A rod is needed to join an air piston to a crosshead, whose rear face is the datum with the piston fully forward: it has an M10 x 1 thread 14.5 mm deep, relieved to 10.5 mm over its first 2 mm, and the piston's seat lies 88.5 mm behind it. The rod enters crosshead end first and slides 67.5 mm through a 16 mm bronze bush and an O-ring of 2.4 mm cord in a 20 mm gland, together 69 to 84.2 mm behind the datum; the piston has a 7 mm web with a 10.1 mm hole, its mouth opened to 13.1 mm for a small O-ring, and an M10 x 1 nut 8.4 mm high, tightened to 10 N m. Air at 0.6 MPa acts on the 63 mm piston from either side for a million cycles at up to 60 °C, rollers take the side load, and 300 rods are wanted yearly.

The rod must seal and slide a million times, so it is C45, turned, ground and hard chromed. At 15.96 mm it has 0.04 mm of play in the bush.

Air pushes with 0.6 x π/4 x 63² = 1.87 kN. The nut's preload is larger, about 10 N m / (0.2 x 10 mm) = 5 kN, or some 80 MPa in the thread's core.

The body is 88.5 mm long between its shoulders. The front stud is 13 mm, which stops 1.5 mm short of the thread's end. The rear stub is 17 mm, enough for the 7 mm web and the 8.4 mm nut. Only its last 12 mm are threaded: the 5 mm next to the shoulder stay plain, because the small O-ring seals on the first 3 mm and would leak on a thread.

In its gland the O-ring is 20 - 2 x 2.4 = 15.2 mm inside. A 20° taper 2 mm long brings the leading end down to 14.5 mm, so it enters without cutting the ring. A 1 mm radius blends it into the body. At the piston the taper is only 1.2 mm long. That leaves 43 mm² of shoulder on the piston; 2 mm would leave 30.

The model, in FreeCAD:

```python
"""Piston rod: z = 0 is the piston's seat, and z runs toward the crosshead, whose rear face (the datum) is at z = 88.5.

Sizes ending in _X lie along the same axis, but count from the valve's mounting face, 133 mm ahead of the datum.
"""

import math
import FreeCAD as App
import Part
from FreeCAD import Vector

LIFT, CLAMP = 56.5, 11  # straight travel, then cam travel
STROKE = LIFT + CLAMP
FIT = 0.04
LEAD = 0.8
SEAL_SLOPE, SEAL_BLEND = math.tan(math.radians(20)), 1  # ISO 3601-2 lead-in for an O-ring, and the radius at its end
BONNET_T = 22
RAIL_END = 5
SHOE_L = 24
PIVOT_X = -BONNET_T - RAIL_END - SHOE_L / 2
LEVER = 73  # pivot to cam roller
CAM_X = PIVOT_X - LEVER
YOKE_REAR = 21
CYL_X = -310
PLUG_L = 6
PISTON_T = 16
BUMPER_T = 3
BUMPER_SUNK = 2
PISTON_X = CYL_X + PLUG_L + BUMPER_T - BUMPER_SUNK + STROKE
ROD_D = 16
STUB_D = 10
STUB_L = 17
ROD_LEADS = (1.2, 2)  # for the rod's O-ring, at the piston and at the crosshead
STUD_L = 13
ROD_X = PISTON_X + PISTON_T - BUMPER_SUNK
ROD_L = CAM_X - YOKE_REAR - ROD_X

r, (rear, front) = (ROD_D - FIT) / 2, ROD_LEADS
rod = Part.makeCylinder(r, ROD_L - rear - front, Vector(0, 0, rear))
rod = rod.multiFuse([
    Part.makeCone(r - rear * SEAL_SLOPE, r, rear),
    Part.makeCone(r, r - front * SEAL_SLOPE, front, Vector(0, 0, ROD_L - front)),
    Part.makeCylinder(STUB_D / 2, STUB_L + ROD_L + STUD_L, Vector(0, 0, -STUB_L)),
]).removeSplitter()
rod = rod.Solids[0]

blends = [e for e in rod.Edges if isinstance(e.Curve, Part.Circle) and abs(e.Curve.Radius - r) < 1e-4]
rod = rod.makeFillet(SEAL_BLEND, blends)

rims = sorted((e for e in rod.Edges if isinstance(e.Curve, Part.Circle)), key=lambda e: e.CenterOfMass.z)
rod = rod.makeChamfer(LEAD, [rims[0], rims[-1]])

result = rod
Part.show(result)
```
